- Holds an adjusting screw in the middle of a gear case's cover. The screw limits a shaft's end float.
- The cover is 1.5 mm sheet steel with an 8 mm hole.
- The shaft's end, 12 mm across, stands 0.9 mm behind the cover's inner face and turns at 120 rpm.
- The adjusting screw is an M4 × 6 set screw. It touches the shaft's end, must not stand out, and is set with thread locker.
- Load: about 100 N outward along the shaft.
- The cover is painted before this part goes in, so heat is ruled out.
- Splash water outside, grease inside. 2,000 a year.

Tapped straight into the cover, an M4 screw would have two turns of thread. A separate boss, riveted in cold, gives it 6.2 mm of thread and spares the paint.

Outside, a 12 mm flange, 1.2 mm thick, lies on the cover and takes the riveting force. An 8 mm neck rises to 4 mm above the cover. The set screw reaches from the shaft's end to 0.4 mm below the top of the neck.

The shank is 8.04 mm, a light press in the cover's hole. Behind the sheet it is spread to 9.2 mm and 0.7 mm high. The shaft's end leaves 0.9 mm there, so the rivet clears it by 0.2 mm. The shaft pushes outward, so the spread edge takes the 100 N.

C10C is soft enough to spread without cracking. I turn the blank from bar and zinc-plate it. The blank's shank is plain, 8.04 mm across and 2.5 mm long; the last 1 mm becomes the spread edge. Riveting squeezes the end of the thread, so an M4 tap is run through it afterwards, before the cover goes on the case.

The part in CadQuery (millimetres):

```python
"""Thrust boss. A rivet bush, drawn as riveted: its shank is spread behind the cover.
z = 0 is the cover's outer face, and z points outward."""

import cadquery as cq

PRESS = 0.04
COVER_T = 1.5
BOSS_SHANK = 8

BOSS_R, STAKE_R, STAKE_T = (BOSS_SHANK + PRESS) / 2, 4.6, 0.7
THRUST_BOSS = [(3.5, 4), (4, 3.5), (4, 1.2), (5.5, 1.2), (6, 0.7), (6, 0), (BOSS_R, 0)]
profile = [*THRUST_BOSS, (BOSS_R, -COVER_T), (STAKE_R, -COVER_T), (STAKE_R, -COVER_T - STAKE_T)]
bore = 4

result = (
    cq.Workplane("XZ")
    .polyline([(bore / 2, profile[0][1]), *profile, (bore / 2, profile[-1][1])])
    .close()
    .revolve(360, (0, 0), (0, 1))
)
```
